Each track wheel of a mower runs on two 6204 ball bearings (20 x 47 x 14 mm) on a fixed 20 mm axle. This part sits between them.

- The hub's shoulders hold the outer rings 12 mm apart.
- The inner rings measure 28.6 mm outside and must not turn on the axle. An M10 bolt at the axle's end clamps them through this part with about 25 kN.
- The part must not touch the seals or the outer rings.
- It slides on by hand during assembly and comes off again when bearings are changed.
- The space is closed but may become damp.
- Six wheels per machine, so 6,000 a year.

Without a spacer the bolt would push the inner rings towards each other and load the balls sideways. A sleeve 12 mm long, equal to the distance between the hub's shoulders, carries the clamp force from ring to ring instead. Length is therefore the one size to hold closely.

The outside is 27 mm, so the sleeve bears only on the 28.6 mm inner rings and stays off the seals. The bore is 20.25 mm, an easy slide on the axle. Inside the 0.5 mm chamfers each face has 176 mm2, but the bearing rings' own corners are rounded by 1 mm, so the two meet only between 22 and 26 mm diameter. That is 151 mm2, which puts 25 kN at 166 MPa, safe for free-cutting steel. Nothing is welded to it, so 11SMnPb30 can be used, and at 6,000 a year its short chips matter on the lathe. Zinc plating keeps damp from rusting it to the axle.

The part in build123d (millimetres):

```python
"""Bearing spacer."""

from math import acos, sin, tan
from build123d import *

HUB_W = 40
BEARING_W = 14


def outline(points):
    """A face through corners (x, y) or (x, y, radius)."""
    corners, runs, edges = [Vector(p[0], p[1]) for p in points], [], []
    for k, (point, corner) in enumerate(zip(points, corners)):
        radius = point[2] if len(point) > 2 else 0
        back, on = (corners[k - 1] - corner).normalized(), (corners[(k + 1) % len(corners)] - corner).normalized()
        half = acos(max(-1, min(1, back.dot(on)))) / 2
        reach = radius / tan(half)
        runs.append((corner + back * reach, corner + (back + on).normalized() * (radius / sin(half) - radius) if radius else None, corner + on * reach))
    for (start, middle, end), following in zip(runs, runs[1:] + runs[:1]):
        if middle is not None:
            edges.append(Edge.make_three_point_arc(start, middle, end))
        if (following[0] - end).length > 1e-6:
            edges.append(Edge.make_line(end, following[0]))
    face = Face(Wire(edges))
    return face if face.normal_at().Z > 0 else -face


def section(points):
    """Half the section of a round piece, as (radius, z), to be revolved about z."""
    return Plane.XZ * outline(points)


def tube_section(bore, outside, length, chamfer=0.5):
    """A sleeve with chamfered ends, as (radius, z)."""
    r, R = bore / 2, outside / 2
    return [(r, chamfer), (r + chamfer, 0), (R - chamfer, 0), (R, chamfer), (R, length - chamfer), (R - chamfer, length), (r + chamfer, length), (r, length - chamfer)]


def sleeve(bore, outside, length):
    with BuildPart() as ring:
        revolve(section(tube_section(bore, outside, length)), Axis.Z)
    return ring.part


BEARING_SPACER = (20.25, 27, HUB_W - 2 * BEARING_W)

result = sleeve(*BEARING_SPACER)
```
